- First gear of a small reducer that turns a floor robot's side brush.
- Datum: the motor's mounting face.
- Shaft: round, 2.02 mm over its knurl, ends 8.5 from the face.
- Mating gear: acetal, module 0.5, 20°, 56 teeth, profile shift −0.4, face from 3.9 to 7.1. Centre distance 16.5.
- Ratio of this stage: 5.6 to 1.
- Room along the shaft: from 2.5 to 10.
- Torque: 6.4 N mm when the brush jams. Speed: 6,000 rpm.
- Greased, closed case. It must never slip on the shaft.
- 60,000 a year.

56 / 5.6 gives ten teeth. So few teeth would be undercut at 20°, so I shift the profile by +0.4, which also balances the mating gear and keeps the 16.5 mm centre distance. The shift sharpens the tips. I shorten the addendum to 0.8 module, which keeps them broad and leaves 0.2 mm at the other gear's root.

The tooth load is small: 6.4 / 2.5 = 2.6 N. The grip on the shaft decides the material. Between the 2 mm bore and the 4.15 mm root there is only 1.1 mm of wall, and on a round shaft a plastic press fit that thin would relax. Brass holds on the knurl and runs well against acetal.

It is turned from bar, bored and hobbed. The face is 3.6 mm wide, 0.2 mm beyond the mating gear on each side, so small errors in pressing do not cost contact.

The model, in FreeCAD:

```python
"""Side pinion. The end at z = 0 lies 7.3 from the motor's mounting face, and z runs toward the motor."""

import math
import FreeCAD as App
import Part
from FreeCAD import Vector

PINION_W = 3.6
STUB_SHIFT, STUB = 0.4, 0.8  # pinions of ten teeth are shifted, and shortened so that their tips stay broad
SIDE_MODULE = 0.5
SIDE_PINION = 10
SIDE_BORE = 2


def polar(r, angle, z=0.0):
    return Vector(r * math.cos(math.radians(angle)), r * math.sin(math.radians(angle)), z)


def rod(at, d, z0, z1):
    return Part.makeCylinder(d / 2, z1 - z0, Vector(at[0], at[1], z0))


def teeth(module, count, shift, z0, z1, addendum=0.95):
    """A spur gear, 20 degrees, with a tooth on +x and 0.12 module of backlash a gear."""
    pitch = module * count / 2
    base, tip, root = pitch * math.cos(math.radians(20)), pitch + module * (addendum + shift), pitch - module * (1.25 - shift)
    involute = lambda r: math.tan(math.acos(min(base / r, 1))) - math.acos(min(base / r, 1))
    half = lambda r: math.degrees((math.pi / 2 + 2 * shift * math.tan(math.radians(20)) - 0.12) / count + involute(pitch) - involute(r))
    low, edges = max(root, base), []
    mid = (low + tip) / 2
    for k in range(count):
        spot = lambda r, way, k=k: polar(r, 360 * k / count + way * half(r), z0)
        if low > root:
            edges.append(Part.LineSegment(spot(root, -1), spot(low, -1)).toShape())
        edges.append(Part.Arc(spot(low, -1), spot(mid, -1), spot(tip, -1)).toShape())
        edges.append(Part.LineSegment(spot(tip, -1), spot(tip, 1)).toShape())
        edges.append(Part.Arc(spot(tip, 1), spot(mid, 1), spot(low, 1)).toShape())
        if low > root:
            edges.append(Part.LineSegment(spot(low, 1), spot(root, 1)).toShape())
        edges.append(Part.LineSegment(spot(root, 1), spot(root, -1, k + 1)).toShape())
    return Part.Face(Part.Wire(edges)).extrude(Vector(0, 0, z1 - z0))


module = SIDE_MODULE
count = SIDE_PINION
shift = STUB_SHIFT
bore = rod((0, 0), SIDE_BORE, -1, 5)
addendum = STUB

gear = teeth(module, count, shift, 0, PINION_W, addendum)
gear = gear.cut(bore)

result = gear
Part.show(result)
```
